The flexible toothed member of a harmonic drive gearbox, 6,000 a year. It is fixed to the housing ring and passes 47 Nm at peak. Positions run forward from that ring's rear face.

- Housing ring: 80 mm outside, 63 mm bore. Twelve M3 host screws pass on a 74 mm circle; four tapped M2 holes lie midway between them, a quarter turn apart.
- Host spigot behind: 61 mm, 2 mm long.
- Internal gear: 102 teeth, module 0.4, tip circle 41.62 mm, root circle 42.6 mm, from 9 to 16. Its flanks are cut to suit this part, which enters it round, from the rear.
- Ball race: 39.8 mm outside, from 10.5 to 15. It pushes the wall out 0.4 mm at two lobes turning at up to 7,200 rpm.
- Output hub: 43 mm bore, rear face at 2.
- The shop's cutter makes only involute flanks.
- Runs in grease.

The wall must bend twice in each input turn and still carry 47 Nm. I use 42CrMo4, forged as a hat, quenched and tempered while thick, then turned, hobbed round, and ground on both faces of the thin walls.

The 39.8 mm bore matches the race. In the balls' plane the wall is 0.4 mm under the teeth; behind them it is 0.25 mm. A knee turns the tube outward into a diaphragm 0.1 mm thick at its thinnest, where 47 Nm gives 125 MPa of shear. It thickens toward knee and rim to spread the bending, and lies at least 1.1 mm clear of the hub.

There are 100 teeth, 41.6 mm over the tips, so the round part slips into the gear. Since the tube flares toward its mouth, the tooth gaps are cut 0.1 mm deeper there than in the balls' plane, and the tips fall by 0.05 mm.

The 2.5 mm rim has a 63 mm pilot for the housing ring and a 61 mm recess for the host. Its M2 holes are countersunk, so no head stands behind the face.

CAD program (FreeCAD, mm):

```python
"""Flexspline. Its own rear face is at z = 0, and z runs forward; the housing ring's rear face, from which the brief counts, is at z = 2.5."""

import math
import FreeCAD as App
import Part
from FreeCAD import Vector

OUTSIDE_D = 80  # housing pilot, h7
EDGE = 0.4
SMALL_EDGE = 0.25
LEAD_SLOPE = math.tan(math.radians(30))  # of the cones that spring the races and the flexspline oval
PILOT_PLAY = 0.004  # each pilot is ground to match its bore
M2 = 2
M2_CLEAR = 2.4
MODULE = 0.4
FLEX_TEETH = 100
PRESSURE_ANGLE, TIP_ANGLE = 14.5, 25
SHIFT, THINNING = 2, 0.08
TOOTH_DEPTH, TIP_EASE, ROOT_FILLET = 0.5, 0.12, 0.12
FLEX_ROOT_R = MODULE * (FLEX_TEETH / 2 + SHIFT - 1.25)
FLEX_TIP_R = FLEX_ROOT_R + TOOTH_DEPTH
ROOT_CLEARANCE = 0.1
RIM_T = 2.5
REAR_PILOT_D, REAR_PILOT_DEPTH = 61, 3.2  # H7
RECESS_R = 0.6
KNEE_T, DIAPHRAGM_T, ROOT_T = 0.18, 0.1, 0.13
THIN_FROM_R, THIN_TO_R = 24.5, 28
KNEE_R = 1
TUBE_T = 0.25
TOOTH_WALL = 0.4  # in the balls' plane
FLEX_BORE_R = FLEX_ROOT_R - TOOTH_WALL
MOUTH_Z = 17.6
FINE_EDGE = 0.15
FACE_WIDTH = 5.4
TOOTH_RAMP = 1.2
MOUTH_RELIEF, RELIEF_FROM_Z, TIP_FALL = 0.1, 14.5, 0.05
RIM_SCREWS = 4
FLAT_HEAD_D, FLAT_HEAD_SUNK = 2.24 * M2, 0.1  # ISO 10642
SINK_D = FLAT_HEAD_D + 2 * FLAT_HEAD_SUNK
TRACK_D = 62.4
RING_GAP = 0.6
OUTER_BORE_D = TRACK_D + RING_GAP
BOLTS = 12
BOLT_CIRCLE_D = 74
BOLT_HOLE_D = 3.5
RIM_SCREW_ANGLE = 180 / BOLTS
CAM_T = 5.1
CAM_Z = MOUTH_Z - CAM_T
SHOULDER_T = 0.5
RACE_W = 4.5
RACE_Z = CAM_Z + SHOULDER_T
BALL_Z = RACE_Z + RACE_W / 2


def polar(r, degrees):
    return r * math.cos(math.radians(degrees)), r * math.sin(math.radians(degrees))


def half_section(corners):
    """A half section to revolve about z, from (r, z) corners; a third number breaks that corner, or rounds it if negative."""
    points = [Vector(c[0], 0, c[1]) for c in corners]
    count = len(points)
    turns = []
    for i, (corner, point) in enumerate(zip(corners, points)):
        if len(corner) < 3:
            turns.append([point])
            continue
        size = corner[2]
        back = (points[i - 1] - point).normalize()
        ahead = (points[(i + 1) % count] - point).normalize()
        if size > 0:
            turns.append([point + back * size, point + ahead * size])
        else:
            radius = -size
            half_angle = back.getAngle(ahead) / 2
            reach = radius / math.tan(half_angle)
            middle = point + (back + ahead).normalize() * (radius / math.sin(half_angle) - radius)
            turns.append([point + back * reach, middle, point + ahead * reach])
    edges = []
    for i, turn in enumerate(turns):
        if len(turn) == 2:
            edges.append(Part.LineSegment(*turn).toShape())
        elif len(turn) == 3:
            edges.append(Part.Arc(*turn).toShape())
        edges.append(Part.LineSegment(turn[-1], turns[(i + 1) % count][0]).toShape())
    return Part.Face(Part.Wire(edges))


def sunk_at(z):
    """How much deeper the flexspline's teeth are cut at a height than in the balls' plane."""
    return MOUTH_RELIEF * (max(z, RELIEF_FROM_Z) - BALL_Z) / (MOUTH_Z - BALL_Z)


def flank(r, sunk=0.0, angle=PRESSURE_ANGLE, thinning=THINNING):
    """Half the angle of the flexspline's tooth at radius r, in radians."""
    alpha, pitch_d = math.radians(angle), MODULE * FLEX_TEETH
    there = math.acos(pitch_d / 2 * math.cos(alpha) / r)
    thickness = MODULE * math.pi / 2 + 2 * (MODULE * SHIFT - sunk) * math.tan(alpha) - thinning
    return thickness / pitch_d + (math.tan(alpha) - alpha) - (math.tan(there) - there)


def tip_thinning(sunk):
    """The thinning at which the tip's involute leaves the flank's, TIP_EASE under the tip."""
    r = FLEX_TIP_R - TIP_EASE - sunk
    return (flank(r, sunk, TIP_ANGLE, 0) - flank(r, sunk)) * MODULE * FLEX_TEETH


def flexspline_flank(sunk):
    """Five points up one side of a tooth gap about +x: the flank to the third, the eased tip from there."""
    root, ease, past = FLEX_ROOT_R - sunk, FLEX_TIP_R - TIP_EASE - sunk, FLEX_TIP_R + ROOT_CLEARANCE - sunk
    halves = [(r, min(flank(r, sunk), flank(r, sunk, TIP_ANGLE, tip_thinning(sunk)))) for r in (root, (root + ease) / 2, ease, (ease + past) / 2, past)]
    return [polar(r, 180 / FLEX_TEETH - math.degrees(half)) for r, half in halves]


def gap_wire(side, z, root_fillet):
    """A tooth gap about +x at height z, from the five points of its side's two arcs."""
    side = [Vector(x, y, z) for x, y in side]
    circle = Part.Circle(*side[:3])
    # the root fillet touches the root line and the outside of the flank's arc
    x = side[0].x + root_fillet
    y = circle.Center.y - math.sqrt((circle.Radius + root_fillet) ** 2 - (x - circle.Center.x) ** 2)
    centre = Vector(x, y, z)
    to_flank = (circle.Center - centre).normalize()
    foot = centre - Vector(root_fillet, 0, 0)
    middle = centre + (to_flank - Vector(1, 0, 0)).normalize() * root_fillet
    start = centre + to_flank * root_fillet

    up = [[foot, middle, start], [start, side[1], side[2]], side[2:]]
    down = [[Vector(p.x, -p.y, p.z) for p in reversed(points)] for points in reversed(up)]
    edges = [Part.Arc(*points).toShape() for points in up]
    edges.append(Part.LineSegment(side[-1], down[0][0]).toShape())
    edges += [Part.Arc(*points).toShape() for points in down]
    edges.append(Part.LineSegment(down[-1][-1], foot).toShape())
    return Part.Wire(edges)


def flexspline_front():
    """The corners of the flexspline's face toward the spline: from the pilot over diaphragm, knee and tube to the teeth's tips."""
    face, tube, teeth_from = REAR_PILOT_DEPTH + DIAPHRAGM_T, FLEX_BORE_R + TUBE_T, MOUTH_Z - FACE_WIDTH
    rise = (KNEE_T - DIAPHRAGM_T) * (THIN_FROM_R - tube) / (THIN_FROM_R - tube - KNEE_R)
    return [((OUTER_BORE_D - PILOT_PLAY) / 2, face, FINE_EDGE), (THIN_FROM_R, face), (tube, face + rise, -KNEE_R), (tube, teeth_from - TOOTH_RAMP),
            (FLEX_TIP_R, teeth_from), (FLEX_TIP_R, BALL_Z), (FLEX_TIP_R - TIP_FALL, MOUTH_Z, FINE_EDGE)]


def flexspline_back():
    """The corners of its other face: from the mouth's lead-in down the bore, round the knee and over the diaphragm to the rear pilot."""
    recess = REAR_PILOT_D / 2
    fall = (ROOT_T - DIAPHRAGM_T) * (recess - THIN_TO_R) / (recess - RECESS_R - THIN_TO_R)
    return [(FLEX_BORE_R + FINE_EDGE, MOUTH_Z), (FLEX_BORE_R, MOUTH_Z - FINE_EDGE / LEAD_SLOPE), (FLEX_BORE_R, REAR_PILOT_DEPTH, -KNEE_R - TUBE_T),
            (THIN_TO_R, REAR_PILOT_DEPTH), (recess, REAR_PILOT_DEPTH - fall, -RECESS_R)]


outside, pilot, recess = OUTSIDE_D / 2, (OUTER_BORE_D - PILOT_PLAY) / 2, REAR_PILOT_D / 2
half = half_section([(recess, 0, EDGE), (outside, 0, SMALL_EDGE), (outside, RIM_T, EDGE), (pilot, RIM_T), *flexspline_front(), *flexspline_back()])
heights = (MOUTH_Z - FACE_WIDTH - TOOTH_RAMP, RELIEF_FROM_Z, MOUTH_Z)
sections = [gap_wire(flexspline_flank(sunk_at(z)), z, ROOT_FILLET) for z in heights]
gap = Part.makeLoft(sections, True, True)

flexspline = half.revolve(Vector(0, 0, 0), Vector(0, 0, 1), 360)

holes = []
for i in range(BOLTS):
    x, y = polar(BOLT_CIRCLE_D / 2, i * 360 / BOLTS)
    holes.append(Part.makeCylinder(BOLT_HOLE_D / 2, RIM_T + 2, Vector(x, y, -1)))
flexspline = flexspline.cut(holes)

screw_holes, sinks = [], []
for i in range(RIM_SCREWS):
    x, y = polar(BOLT_CIRCLE_D / 2, RIM_SCREW_ANGLE + i * 360 / RIM_SCREWS)
    screw_holes.append(Part.makeCylinder(M2_CLEAR / 2, RIM_T + 2, Vector(x, y, -1)))
    sinks.append(Part.makeCone(SINK_D / 2, 0, SINK_D / 2, Vector(x, y, 0)))
flexspline = flexspline.cut(screw_holes).cut(sinks)

gaps = [gap.rotated(Vector(0, 0, 0), Vector(0, 0, 1), i * 360 / FLEX_TEETH) for i in range(FLEX_TEETH)]
flexspline = flexspline.cut(gaps)

result = flexspline
Part.show(result)
```
